Ten times a year we need the front end wall of a small rover's welded aluminium body, from which its bumper hangs. The body is 344 mm wide inside, with 4 mm bend radii at the floor. With x from the centre line to the rover's right and heights from the ground, the floor's top is at 98 mm and the lid's underside at about 200. Two bumper brackets, each 62 mm wide, bolt on with M6 at x = ±104, heights 118 and 163. A 200 N push at one end of the bumper, 288 mm out, presses one bracket with 377 N and pulls the other with 177 N. Inner walls, 3 mm thick, meet it at x = ±135, each with a 16 mm tab at height 127, and M3 lid screws sit at x = 0 and ±152, height 192. It also needs a place for an M32 cable gland and a 16 mm charging socket. The air is damp and dusty.

The bumper's force decides this wall. The brackets stand at x = ±104, close to the inner walls at ±135, so most of the push goes into those walls and little into the free middle of the sheet. That allows a flat plate of 3 mm 5052, which welds to the body and needs only laser cutting.

Four 8.7 mm holes take pressed-in M6 nuts, since nobody can hold a loose nut inside the closed body. The plate is 343.4 mm wide, 0.3 mm clear on each side, and runs from 98 to 198 mm high. Its lower corners have a 4.5 mm radius to clear the bends.

The gland goes on the centre line at 160 mm and the charging socket at x = −45, 120 mm high. Both lie in the 146 mm between the brackets, where a hand can reach them. Slots with 0.3 mm of play receive the inner walls' tabs. The brackets' outer edges, at x = ±135, lie over half of each slot, so the tabs' welds must be ground flush with the wall's outer face before the brackets are bolted on.

CAD program (CadQuery, mm):

```python
"""Front wall, seen from inside the body: x runs to the rover's right, y is the height above the ground, and z = 0 is the outer face."""

import cadquery as cq

TYRE_D = 254
AXLE_Z = TYRE_D / 2
SIDES = (1, -1)
PLATE, PLATE_R = 3, 4  # 5052 sheet and its inside bend radius
TUB_X = 175
TUB_Z = 95
SIDE_IN = TUB_X - PLATE
FLOOR = TUB_Z + PLATE
END_TOP = 198
INNER_X = 135
END_TAB, TAB_PLAY, WELD_GAP = 16, 0.3, 0.3
FRONT_GLAND = (0, 160)
CHARGE_AT = (-45, 120)  # low on the front wall
PANEL_PLAY = 0.2
LID_SCREW_X = (-152, 0, 152)
LID_SCREW_Z = 192
GLAND_D = 32
CHARGE_D = 16
BRACKET_X = 104
BRACKET_BOLT_Z = (118, 163)
CLINCH = {3: (4.2, 6.3, 1.5), 4: (5.4, 7.9, 2), 5: (6.4, 8.7, 2), 6: (8.7, 11, 4)}  # shank, body, height


def end_wall_outline():
    """What both end walls share; it is the same seen from either side."""
    return (
        cq.Sketch()
        .push([(0, (FLOOR + END_TOP) / 2)])
        .rect(2 * (SIDE_IN - WELD_GAP), END_TOP - FLOOR)
        .reset()
        .vertices("<Y")
        .fillet(PLATE_R + 0.5)
        .reset()
        .push([(INNER_X, AXLE_Z), (-INNER_X, AXLE_Z)])
        .rect(PLATE + TAB_PLAY, END_TAB + TAB_PLAY, mode="s")
        .reset()
        .push([(x, LID_SCREW_Z) for x in LID_SCREW_X])
        .circle(CLINCH[3][0] / 2, mode="s")
        .reset()
    )


bolts = [(s * BRACKET_X, z) for s in SIDES for z in BRACKET_BOLT_Z]
wall = cq.Workplane("XY").placeSketch(end_wall_outline()).extrude(PLATE)
for places, d in (([FRONT_GLAND], GLAND_D + PANEL_PLAY), ([CHARGE_AT], CHARGE_D + PANEL_PLAY), (bolts, CLINCH[6][0])):
    wall = wall.pushPoints(places).circle(d / 2).cutBlind(PLATE)

result = wall
```
